This last gear of a toy's drive turns the 2.0 mm steel shaft that carries its cranks, at 72 rpm and up to 5 mN m. Measured from the inner end of a flat, 0.3 mm deep, that runs to the shaft's end, a 12-tooth pinion of module 0.4, 20° and shift +0.3 lies 10.4 mm to the side, from -0.6 to 1.6 mm, and must turn three and a third times for each turn of the shaft; a bearing hole of 4.2 mm in the ABS case runs from 2.7 to 4.7 mm, a crank's hub begins at 4.9, and another gear ends at -0.2. It is fitted by a child without tools, runs unlubricated, and 200,000 are made a year.

Twelve teeth times 3.33 makes 40. A shift of -0.3 suits the pinion and keeps the centres at 10.4 mm. The wheel is 1.2 mm thick and lies wholly within the pinion's length.

A hub carries on from it: 5.2 mm across up to 2.5 mm, then a journal of 4.0 mm that ends at 4.7. The journal runs in the case, so acetal turns on ABS at this end, and the shoulder behind it meets the case after 0.2 mm of end play.

The bore is D-shaped. Its flat takes the 5 mN m and stops the gear at the end of the shaft's flat, so it can't go on too far. Over the last 2.5 mm two thin ribs opposite the flat each stand 0.04 mm into the shaft's place and press it against the flat, which takes up the play while a hand can still push it home. Teeth and hub rise from a plain back and lie in one mould half.

The part in CadQuery (millimetres):

```python
"""Output gear. Slides along the shaft's long flat and stops at its end."""

import math
import cadquery as cq

DRAFT = 1
RIB_DRAFT = 0.6
PLAY, TIGHT = 0.2, 0.08  # on the diameter of a running fit, and of a clip or crush fit
SLIP = 0.04  # a pin slips into its drafted socket and crushes three thin ribs
LEAD = 0.3
MODULE, SHIFT, BACKLASH = 0.4, 0.3, 0.07
WHEEL_TEETH = 40
GEAR_FACE = 1.2
HUB_L = 2.5
JOURNAL_D = 4
SHAFT_D = 2
FLAT = 0.3
OUTPUT_Z = -3.1
HUB_Z = 8


def lean(height, angle=DRAFT):
    return abs(height) * math.tan(math.radians(angle))


def lathe(profile):
    return cq.Workplane("XZ").polyline(profile).close().revolve(360, (0, 0), (0, 1))


def keyed(high, grip):
    """A D-shaped socket for the output shaft, whose ribs press the shaft against the flat."""
    tip, foot = (SHAFT_D - TIGHT) / 2, SHAFT_D / 2 + PLAY
    end = (SHAFT_D + SLIP) / 2
    mouth = end + lean(high, RIB_DRAFT)
    socket = lathe([(0, 0), (mouth + LEAD / 2, 0), (mouth, LEAD), (end, high), (0, high)])
    rib = (
        cq.Workplane("XY", origin=(0, 0, high - grip))
        .polyline([(tip, 0), (foot, tip - foot), (foot, foot - tip)])
        .close()
        .extrude(grip)
    )
    for angle in (90, 210, 330):
        socket = socket.cut(rib.rotate((0, 0, 0), (0, 0, 1), angle))
    flat = (
        cq.Workplane("XY")
        .box(2 * SHAFT_D, SHAFT_D / 2 + FLAT, high, centered=(True, False, False))
        .translate((0, SHAFT_D / 2 - FLAT, 0))
    )
    return socket.cut(flat)


def gear(teeth, shift, face, addendum=1):
    """An involute gear of 20 degrees, with a tooth on +X."""
    pitch, angle = MODULE * teeth / 2, math.radians(20)
    base, root, tip = pitch * math.cos(angle), pitch + MODULE * (shift - 1.35), pitch + MODULE * (shift + addendum)
    thick = MODULE * (math.pi / 2 + 2 * shift * math.tan(angle)) - BACKLASH

    def involute(r):
        return math.tan(math.acos(base / r)) - math.acos(base / r)

    def at(r, side, k):
        half = thick / (2 * pitch) + involute(pitch) - involute(max(r, base))
        a = 2 * math.pi * k / teeth + side * half
        return r * math.cos(a), r * math.sin(a)

    outline = cq.Workplane("XY").moveTo(*at(root, -1, 0))
    for k in range(teeth):
        if k:
            outline = outline.lineTo(*at(root, -1, k))
        outline = (
            outline.threePointArc(at(pitch, -1, k), at(tip, -1, k))
            .lineTo(*at(tip, 1, k))
            .threePointArc(at(pitch, 1, k), at(root, 1, k))
        )
    return outline.close().extrude(face)


length = HUB_Z - PLAY + OUTPUT_Z
hub_r, journal_r = (JOURNAL_D + 1.2) / 2, JOURNAL_D / 2
hub = lathe([
    (0, 0),
    (hub_r, 0),
    (hub_r - lean(HUB_L), HUB_L),
    (journal_r, HUB_L),
    (journal_r, length - LEAD),
    (journal_r - LEAD, length),
    (0, length),
])

result = gear(WHEEL_TEETH, -SHIFT, GEAR_FACE).union(hub).cut(keyed(length, 2.5))
```
